- Locks a pipette's volume: pressed down it spins freely on the shaft, and raised 1.5 mm it turns the shaft. It must hold either height and change over at about 4.5 N.
- Datum: the underside of the clutch fixed on the shaft, with the button down.
- Clutch: an 8.7 mm disc with ten downward teeth on an 18-part circle, radius 4.2 to 5.5 mm, from 0.05 to 1.45 mm up. Two sprung nibs, 12.9 mm across, stand at 2.3 mm.
- Shaft below: 8 mm.
- Cap: rests on top at 4.8 mm. It stops the button downward by landing on the head of the clutch's screw, at 5.15 mm. Its plug is 12.3 mm across, with a 12.9 mm bead about 1 mm down.
- Grip ring under the cap: 3.4 mm high, bore 15.7 mm with two flats 14.7 mm apart; it must not turn on the button.
- At full stroke another part lies 4.5 mm below the datum.
- Setting takes 15 N mm. Ethanol wipes. 50,000 a year.

Polypropylene resists ethanol and is elastic enough for the inner ridges to strip off a plain mould core, so the button is one simple injection moulding.

- **Teeth:** 18 stand on an inner floor, each with a pointed top. Raised, they slip between the clutch's ten from any angle and overlap them by 1.3 mm. Down, the points stay 0.2 mm apart, so turning the button cannot change the volume.
- **Detent:** a ridge 0.3 mm high lies between the nibs' two positions. Its 45° ramps bend each nib inward by about 0.26 mm in passing, and work alike both ways.
- **Upper stop:** the floor meets the clutch's disc after 1.5 mm, so the button cannot be pulled off.
- **Grip seat:** a shelf and a 15.6 mm spigot carry the ring, and two flats key it.
- **Cap seat:** a bead ramped on both sides, 12.4 mm across, catches the cap's plug.
- **Bore:** 8.2 mm, free on the shaft.

CAD program (CadQuery, mm):

```python
"""Button. Its foot lies at z = 0, 4 mm below the brief's datum."""

import cadquery as cq

PLAY = 0.1
STEM_D = 8
LIFT = 1.5
SPLINES = 18
SPLINE_W = 0.7
GRIP_Z = 5.4
GRIP_H = 3.4
CLUTCH_Z = 4
SPLINE_H = 1.45
CLUTCH_H = 3.15
CAP_Z = GRIP_Z + GRIP_H
NIB_Z = (SPLINE_H + CLUTCH_H) / 2
RIDGE_R = 6.17


def splines(r0, r1, root, point):
    """Radial teeth, half a pitch off the x axis; their ends are pointed, so that they find their gaps."""
    half = SPLINE_W / 2
    shoulder = point - half
    tooth = (
        cq.Workplane("YZ")
        .polyline([(-half - 0.02, root), (half + 0.02, root), (half, shoulder), (0, point), (-half, shoulder)])
        .close()
        .extrude(r1 - r0)
    )
    return cq.Workplane("XY").polarArray(r0, 180 / SPLINES, 360, SPLINES).eachpoint(tooth.val())


floor, deck, ridge, flank = CLUTCH_Z - LIFT, CLUTCH_Z - 0.15, CLUTCH_Z + NIB_Z - LIFT / 2, LIFT / 2 - PLAY

button = (
    cq.Workplane("XZ")
    .moveTo(STEM_D / 2 + PLAY, 0)
    .lineTo(5.2, 0)
    .lineTo(5.5, 0.3)
    .lineTo(5.55, 1.5)
    .lineTo(6.5, 1.8)
    .spline([(7.9, 3.2), (8.8, GRIP_Z - 0.7)], includeCurrent=True)
    .lineTo(8.82, GRIP_Z)
    .lineTo(7.8, GRIP_Z)
    .lineTo(7.75, CAP_Z)
    # ramped bead for the cap
    .lineTo(6.45, CAP_Z)
    .lineTo(6.2, CAP_Z - 0.4)
    .lineTo(6.2, CAP_Z - 0.6)
    .lineTo(6.5, CAP_Z - 0.95)
    # ridge for the clutch's nibs
    .lineTo(6.48, ridge + flank)
    .lineTo(RIDGE_R, ridge + flank - 0.31)
    .lineTo(RIDGE_R - 0.01, ridge - flank + 0.31)
    .lineTo(6.47, ridge - flank)
    .lineTo(6.45, deck)
    .lineTo(5.73, deck)
    .lineTo(5.7, floor)
    .lineTo(STEM_D / 2 + PLAY + 0.03, floor)
    .close()
    .revolve(360, (0, 0), (0, 1))
)

button = button.union(splines(4.55, 5.8, floor, deck))

for s in (-1, 1):  # flats that key the grip ring
    flat = (
        cq.Workplane("XZ")
        .polyline([(s * 7.32, GRIP_Z), (s * 8, GRIP_Z), (s * 8, CAP_Z), (s * 7.28, CAP_Z)])
        .close()
        .extrude(4, both=True)
    )
    button = button.cut(flat)

result = button
```
